- First point of contact when a round floor robot meets furniture. The robot weighs 2.5 kg and runs at 0.28 m/s, so a blow carries about 0.1 J.
- It must leave no marks on painted skirting or table legs.
- Datum: the robot's centre axis, heights from the floor.
- It sits in a shallow rebate round the front of a hard bumper, from 19 to 27 mm high. The rebate's floor has a radius of 153.4 mm at the lower edge and 153.3 mm at the upper; the bumper's skin is 0.6 mm further out. The rebate runs 84° to either side of straight ahead.
- An infrared window lies above it, with an outer radius of 154.8 mm at its lower edge, 34 mm high, and runs 89° to either side of straight ahead. An upright wall must never scratch it.
- Largest radius allowed: 160 mm.
- Household dust, sunlight, cleaning agents. 200,000 a year.

A wall has to meet rubber before it meets the window, so the strip must stand well beyond 154.8 mm. At 3 mm thick it reaches 156.3 mm at its upper edge, 1.5 mm ahead of the window, and stays inside the 160 mm limit. The 0.6 mm rebate locates it, and 2.4 mm stand proud; an upright wall may squeeze 1.5 mm of that before it touches the window.

At the sides the strip runs as far back as the window, to 89°, which keeps the lead of 1.5 mm all the way round. If it ended at 84° with the present rebate, its lead against a wall square to the side would fall to about 0.8 mm, and a wall that lies 94° from straight ahead would touch the window's end first, by about 0.1 mm. The bumper's designer is therefore asked to lengthen the rebate to 89° too, by about 13 mm at each end; the strip doesn't fit the bumper without it.

EPDM resists sunlight and household cleaners, and a light grey grade without carbon black should not leave dark streaks.

The strip is pressed in its final curve. A straight strip bent round the bumper would pull at its bonded ends all its life. The section is constant, 8 by 3 mm, and follows the bumper's slight lean, so the proud height is the same at both edges. Adhesive holds it over the full height of the rebate. How much of the 0.1 J it takes must be tested.

CAD program (FreeCAD, mm):

```python
"""Bumper cushion."""

import math
import FreeCAD as App
import Part
from FreeCAD import Vector


DRAFT = 1.0
BODY_R = 154
SEAT = 20
CUSHION = ((19, 27), 3, 89)  # Heights, thickness and half span, which is the window's too
REBATE = 0.6


def lean(height, angle=DRAFT):
    return height * math.tan(math.radians(angle))


def side_r(z):
    return BODY_R - lean(z - SEAT)


def bumper_strip(heights, thickness, span):
    z0, z1 = heights
    floor = lambda z: side_r(z) - REBATE
    outer = Part.makeCone(floor(z0) + thickness, floor(z1) + thickness, z1 - z0, Vector(0, 0, z0))
    inner = Part.makeCone(floor(z0), floor(z1), z1 - z0, Vector(0, 0, z0))

    # The ends lean inward by the draft angle, and have their true place at z0
    y0 = BODY_R * math.sin(math.radians(90 - span))
    section = Part.makePolygon([
        Vector(-170, y0, z0),
        Vector(-170, 170, z0),
        Vector(-170, 170, z1),
        Vector(-170, y0 + lean(z1 - z0), z1),
        Vector(-170, y0, z0),
    ])
    window = Part.Face(section).extrude(Vector(340, 0, 0))
    return outer.cut(inner).common(window)


result = bumper_strip(*CUSHION)
Part.show(result)
```
